Our battery case is open over its full width, because the cell modules pass its side walls with only 5.5 mm to spare. Once they are in, the lid's side edges need something to be screwed to; please design that support.

Datum, in mm: x inward from the wall's inner face, z up from the wall's top edge, y along the wall from the lid's middle screw. The lid lies on z 0, with M3 screws at x 5.8, y 0 and ±160. The wall is 1.2 thick and countersunk for M3 screws at z -11, y ±45 and ±135; their heads are 1.65 deep. Lid and wall are painted, but bare at the screws' seats. The space is free down to z -28, from y -192 to 196, and inward to x 14.8, but only to x 12.3 from y -192 to -176, where the lid's tongue comes down before the lid slides forward.

The part must earth the lid to the wall, and come out with a screwdriver when a module is exchanged. Both walls need one: 6,000 a year.

Because it goes in after the modules, this can be a simple angle: 18 mm down the wall, 11.3 mm under the lid and 380 mm long. It is laser-cut and bent from DC01 steel and holds press-in M3 nuts, three for the lid and four for the wall.

The wall screws set the thickness. Their heads are 1.65 mm deep in a 1.2 mm wall, so they reach 0.45 mm into the rail. A nut's shank fills 0.9 mm of the hole. In 1.5 mm sheet 0.6 mm stays free and the head seats in the wall; in 1.2 mm sheet only 0.3 mm would, and the head would land on the nut.

The lid's holes start 1 mm from the bend, so they are drilled after bending. Zinc plating, unlike paint, conducts and earths the lid through the screws and their bare seats. The holes are symmetrical about the middle, so the same rail, turned round, fits the other wall.

The model, in FreeCAD:

```python
"""Lid rail. Here x runs outward, against the brief's datum: the rail lies at negative x."""

import math

import FreeCAD as App
import Part
from FreeCAD import Vector

CLINCH = {3: (4.2, 6.3, 1.5), 4: (5.4, 7.9, 2), 5: (6.4, 8.7, 2), 6: (8.7, 11, 4)}  # shank, body, height
CLINCH_HOLE = {d: sizes[0] for d, sizes in CLINCH.items()}
SHEET_T = 1.2  # tray and inner sheets
COVER_T = 1.5  # lid, its rails and front panel
BEND_R = 1.2
FLANGE = 12.5
LID_RAIL_L, LID_RAIL_LEG, LID_RAIL_DROP, LID_RAIL_SCREWS, LID_RAIL_PITCH = 380, 18, 11, 4, 90
SCREW_INSET = 7
SCREW_YS = (65, 225, 385)
UP = Vector(0, 0, 1)
RIGHT = Vector(1, 0, 0)


def folded(leg, edge, y, t=SHEET_T, r=BEND_R):
    """Section of a bent sheet, its outer corner on the y axis."""
    c = -t - r  # centre of the bend, in x and z

    def point(x, z):
        return Vector(x, y, z)

    def bend(radius):
        m = c + radius * math.sqrt(0.5)
        return point(c + radius, c), point(m, m), point(c, c + radius)

    outer = bend(r + t)
    inner = bend(r)
    return Part.Face(Part.Wire([
        Part.LineSegment(point(0, leg), outer[0]).toShape(),
        Part.Arc(*outer).toShape(),
        Part.LineSegment(outer[2], point(edge, 0)).toShape(),
        Part.LineSegment(point(edge, 0), point(edge, -t)).toShape(),
        Part.LineSegment(point(edge, -t), inner[2]).toShape(),
        Part.Arc(inner[2], inner[1], inner[0]).toShape(),
        Part.LineSegment(inner[0], point(-t, leg)).toShape(),
        Part.LineSegment(point(-t, leg), point(0, leg)).toShape(),
    ]))


def row(count, pitch):
    return [(i - (count - 1) / 2) * pitch for i in range(count)]


LID_NUTS = [Vector(SHEET_T - SCREW_INSET, y - SCREW_YS[1], -COVER_T) for y in SCREW_YS]
WALL_NUTS = [Vector(-COVER_T, y, -LID_RAIL_DROP) for y in row(LID_RAIL_SCREWS, LID_RAIL_PITCH)]

section = folded(-LID_RAIL_LEG, SHEET_T - FLANGE, -LID_RAIL_L / 2, COVER_T)
rail = section.extrude(Vector(0, LID_RAIL_L, 0))
holes = [Part.makeCylinder(CLINCH_HOLE[3] / 2, COVER_T, p, UP) for p in LID_NUTS]
holes += [Part.makeCylinder(CLINCH_HOLE[3] / 2, COVER_T, p, RIGHT) for p in WALL_NUTS]
rail = rail.cut(holes)

result = rail
Part.show(result)
```
